Please design the supports that carry a battery across the V-shaped bottom of a plastic hull and keep it from sliding sideways. Two stand side by side under each end.

Datum: the keel's centre. The battery is 151 long athwart, 65 wide and 94 high, weighs 2.4 kg, and its underside must be 34 up. The hull's inner face is about 13 up at 40 off centre, turns upward near 136 off centre and 42 up, and is 163 off centre at a height of 112. Above that the deck's underside leans inward, to about 148 off centre at a height of 133. On one side the supports also hold a fuse holder, 14 in diameter, lying fore and aft at 110 off centre and 118 up. Everything passes a 204 mm round hatch, and the battery is lifted out often, by hand. All supports should be alike: 600 a year.

Foam, 25 mm thick, can be routed to the hull's own section, so the block stands in the bilge without screws. Its outline is a little larger than the space and wedges there.

A ledge at 34 carries the battery. Above it, two lobes at heights of 62 and 106 reach in to 71.5 from the centre, 4 mm less than the battery's half length. Pressing only at the lobes holds the battery firmly, yet lets it slide up when it is lifted; a full flat face with the same squeeze would grip much harder.

A 12 mm keyhole grips the 14 mm fuse holder, and a 10 mm slot above lets it be pushed in from the top. Every block has it, though only one side uses it, so that all four are the same part.

The model, in CadQuery:

```python
"""Battery block. Origin at the keel's centre: x outboard, y up (the heights named Z), z fore and aft from the middle of the foam."""

import cadquery as cq

BATTERY_Z = 34
BATTERY = (65, 151, 94)
FOAM_T, FOAM_GRIP = 25, 2
LOBE_Z, LOBE_H, LOBE_SQUEEZE = (106, 62), 12, 4  # they press the battery with 70 N from each end
FUSE_Y = 110
FUSE_Z = 118
FUSE_D = 14


def outline(corners):
    """A foam plate through corners (x, y, radius)."""
    plate = cq.Workplane("XY").polyline([c[:2] for c in corners]).close().extrude(FOAM_T / 2, both=True)
    for x, y, radius in corners:
        plate = plate.edges(cq.selectors.NearestToPointSelector((x, y, 0))).fillet(radius)
    return plate


def battery_block():
    """Follows the bilge; its ledge carries the battery and its lobes wedge it. The port blocks' keyholes grip the fuse holder."""
    tip = BATTERY[1] / 2 - LOBE_SQUEEZE
    side = tip + LOBE_H
    lobes = [(y, z + dz, 4) for z in LOBE_Z for y, dz in ((side, 17), (tip, 8), (tip, -8), (side, -17))]
    block = outline([(40, 11, 3), (150, 39.5, 56), (165.5, 114, 6), (147.5, 135, 6), (side, 135, 6), *lobes, (side, BATTERY_Z, 3.5), (40, BATTERY_Z, 3)])
    keyhole = (
        cq.Workplane("XY", origin=(FUSE_Y, FUSE_Z, 0))
        .circle((FUSE_D - FOAM_GRIP) / 2)
        .extrude(FOAM_T / 2, both=True)
    )
    slot = (
        cq.Workplane("XY", origin=(FUSE_Y, FUSE_Z + 10, 0))
        .rect(FUSE_D - 4, 20)
        .extrude(FOAM_T / 2, both=True)
    )
    return block.cut(keyhole).cut(slot)


result = battery_block()
```
